- Visible front of a miniature drawer, which slides in an opening 46 mm wide and 18 mm high and rests on its floor.
- Datum: lower left corner of the drawer box, and the front plane of the chest, with which the shut drawer is flush.
- Two drawer sides, 2 mm thick and 17.4 mm high, stand at 0 to 2 mm and 43.4 to 45.4 mm. A floor 2 mm thick lies between them at the bottom. All three start 1.5 mm behind the front plane.
- A knob sits in the middle: stem 1.4 mm across and 2.3 mm long, foot 2.1 mm across. The stem must not protrude inside.
- Pull on the knob: 10 N.
- Gap round the front: 1.5 mm at most, and the drawer must not stick between 30 and 60 % humidity.
- Pale natural wood look.
- 10,000 a year.

The front matches the drawer box at 45.4 × 17.4 mm, which leaves 0.6 mm of play each way. It is solid beech with the grain across the drawer, so only the height moves noticeably: up to 17.4 × 0.02 = 0.35 mm, within the play. With the edges eased by 0.3 mm, the gap stays under 1.3 mm.

A thickness of 2.5 mm keeps the 2.3 mm stem 0.2 mm short of the inner face. Rebates 1 mm deep and 2 mm wide at both ends and along the bottom take the sides and floor. They give 152 mm² of glue, so 10 N makes 0.07 MPa.

The knob hole is 1.5 mm, a stock drill size that leaves 0.05 mm of epoxy round the stem, and the foot covers it. All rebates are open, so ten fronts are routed, parted and drilled from one strip in a single set-up.

The model, in FreeCAD:

```python
"""Drawer front, lying on its show face: y runs up and z into the drawer. Seen from the front, the origin is the lower right corner and x runs left."""

import FreeCAD as App
import Part
from FreeCAD import Vector

HEIGHT = 46
CASE_W = 51  # chest, outside
BOARD_T = 2.5
THIN_T = 2  # drawer sides and backs
PLY_T = 2  # chest back and drawer floors, of birch plywood that does not move with the seasons
HOUSING = 1  # depth of all grooves and rebates
CHEST_H = HEIGHT - BOARD_T  # chest, without the board that lies on it
DIVIDER_Z = (CHEST_H - BOARD_T) / 2
LIP = BOARD_T - HOUSING
PLAY = 0.6  # in width and in height
EASE = 0.3  # edge round the front, broken by sanding
DRAWER_W = CASE_W - 2 * BOARD_T - PLAY
DRAWER_H = DIVIDER_Z - BOARD_T - PLAY
KNOB_AT = (DRAWER_W / 2, DRAWER_H / 2)
HOLE_D = 1.5  # for the knob's stem
DRAWER_FRONT = (DRAWER_W, DRAWER_H, BOARD_T)


def housing(along, across):
    """A groove or rebate in the inner face, between two x and two y."""
    return Part.makeBox(
        along[1] - along[0], across[1] - across[0], HOUSING, Vector(along[0], across[0], LIP)
    )


front = Part.makeBox(*DRAWER_FRONT)
front = front.makeChamfer(EASE, [e for e in front.Edges if e.BoundBox.ZMax < EASE])
for x in (0, DRAWER_W - THIN_T):  # rebates for the sides
    front = front.cut(housing((x, x + THIN_T), (0, DRAWER_H)))
front = front.cut(housing((0, DRAWER_W), (0, PLY_T)))  # rebate for the floor
front = front.cut(Part.makeCylinder(HOLE_D / 2, BOARD_T, Vector(*KNOB_AT, 0)))

result = front.removeSplitter()
Part.show(result)
```
